Needed: an anchor for the upper end of a hanging energy chain. It goes under a horizontal steel plate, 6.35 mm thick, that travels up and down with a robot's ram.

The chain's end bracket has an upright foot, 129 mm wide, 24 mm high and 6 mm thick, with two 6.6 mm holes 68 mm apart. The holes' line lies 55 mm below the plate's underside. The chain's own middle hangs 30 mm in front of the face that the foot bears on. Chain and lines pull straight down with 50 N at rest and up to 250 N in a hard stop. There is no room for a spanner behind the joint once the robot is assembled. One per robot, 20 a year, in a dry hall.

With no access from behind, the screws have to go into the part itself. A flat tab of 6.35 mm S235 with two tapped M6 holes does that; an M6 x 12 screw through the 6 mm foot fills the thread.

The tab is 120 mm wide and 80 mm high, laser-cut and welded to the plate along its top edge. The holes sit 55 mm down, which leaves 25 mm below them, so the 24 mm high foot bears over its full height.

The load is small. 250 N acting 30 mm in front of the face, and so 33 mm from the middle of the tab's thickness, gives 8.3 N·m, and across 120 x 6.35 mm that is about 10 MPa. Thinner sheet would carry it too, but would leave too little thread for M6.

CAD program (OpenSCAD, mm):

```openscad
// Chain tab, drawn lying flat about its middle: the edge at y = 40 is welded under the plate, and the chain's foot bears on z = 6.35.

$fn = 96;
eps = 0.01;

T6 = 6.35;
T16 = 15.88;
LINK = 80;
CHAIN_FOOT = 46;
CHAIN_SCREW = 34;
Z_TAB_W = 120;
RAM_TOP = 3125;
CHAIN_TAB_H = 80;
Z_CHAIN_PIN_Z = 2720;
Z_CHAIN_RUNS = [15, 19];
Z_CHAIN_FOOT = Z_CHAIN_PIN_Z + (Z_CHAIN_RUNS[1] - Z_CHAIN_RUNS[0]) * LINK + CHAIN_FOOT - RAM_TOP;
CHAIN_TAB_HOLES = [for (x = [-CHAIN_SCREW, CHAIN_SCREW]) [x, Z_CHAIN_FOOT - T16 + CHAIN_TAB_H / 2]];
length = Z_TAB_W;
width = CHAIN_TAB_H;
thickness = T6;
holes = CHAIN_TAB_HOLES;
thread = 6;

module bar() {
    difference() {
        translate([-length / 2, -width / 2, 0])
            cube([length, width, thickness]);
        for (p = holes)
            translate([p[0], p[1], -eps])
                cylinder(d = thread, h = thickness + 2 * eps);
    }
}

bar();
```
